When a technician pushes a tap-off box onto a busway, this part guides the underside of the busway's housing. A matching guide above carries the weight, so this one sees only hand forces. It is used indoors, 3,000 a year.

Measure in mm from the busway's middle height, on the outer face of the box's 2 mm steel rear plate; x runs right, seen from the busway.

- The guiding face lies 72 below the middle.
- At home the housing's front face is 3.6 from the plate. The box must be centred by 10 before home, and caught from a few millimetres off earlier than that.
- A busway rib hangs across the path 24 out from the plate.
- On the plate, a nut 7.9 across and 2 high stands at x −35.5, 82.5 below the middle. Further nuts begin 107 below.
- The plate spans x ±107.5; a swinging hook needs the space beyond x 89.

A folded strip is enough for hand forces: 1.5 mm DC01, laser cut, bent with a 1.5 mm inside radius and 178.5 mm long. It is spot welded to the plate and powder coated with it. The foot is flat and 26 mm high so that electrodes reach it, and a 9 mm hole clears the nut.

The shelf runs straight to about 14 mm from the plate. With the housing's face 3.6 mm out at home, the straight part takes hold about 10.5 mm before home. Beyond it the lip flares down by 5.5 mm at 45°, which catches a box held too high. The lip ends about 21 mm out, 3 mm short of the rib.

The foot's free corners are rounded to 7 mm and the lip's to 5 mm, since hands pass close to them.

CAD program (CadQuery, mm):

```python
"""Lower rail."""

import math

import cadquery as cq

RAIL_GAP = 144
RAIL_T, RAIL_FOOT, RAIL_SHELF, RAIL_FLARE, RAIL_HOLE = 1.5, 26, 15, 5.5, 9
RAIL_LEFT = -105.5
LOWER_RAIL_RIGHT = 73
NUT_Z = 82.5  # of the nuts in the rails' feet, from the busway's middle
CUP_X = 8.5
BOSS_DROP = 7.5
CUP_SCREWS = [(-44, NUT_Z), (-44, -NUT_Z), (63.5, -BOSS_DROP)]

top = -RAIL_GAP / 2
foot = top - RAIL_FOOT
shelf = top - RAIL_T / 2  # middle of the sheet
miter = RAIL_T / 2 * math.tan(math.radians(22.5))
lip = RAIL_T / 2 * math.sqrt(0.5)
tip_y, tip_z = -RAIL_SHELF - RAIL_FLARE, shelf - RAIL_FLARE

# Section (y, z) with sharp bends
section = [
    (0, foot),
    (0, top),
    (-RAIL_SHELF - miter, top),
    (tip_y - lip, tip_z + lip),
    (tip_y + lip, tip_z - lip),
    (-RAIL_SHELF + miter, top - RAIL_T),
    (-RAIL_T, top - RAIL_T),
    (-RAIL_T, foot),
]

# A guide rail with a flared lip, below the busway's middle
lower = (
    cq.Workplane("YZ", origin=(RAIL_LEFT, 0, 0))
    .polyline(section)
    .close()
    .extrude(LOWER_RAIL_RIGHT - RAIL_LEFT)
)

# Bends: inside, then outside
lower = lower.edges("|X").edges(">>Z[-2]").fillet(RAIL_T)
lower = lower.edges("|X").edges(">Z").fillet(2 * RAIL_T)

# Rounded corners of the foot and of the lip
lower = lower.edges("|Y").edges("<Z").fillet(7)
lower = lower.edges("#X").edges("<Y").fillet(5)

# Hole in the foot, which clears the plate's nut
hole = (
    cq.Workplane("XZ")
    .center(CUP_X + CUP_SCREWS[1][0], -NUT_Z)
    .circle(RAIL_HOLE / 2)
    .extrude(RAIL_T)
)
lower = lower.cut(hole)

result = lower
```
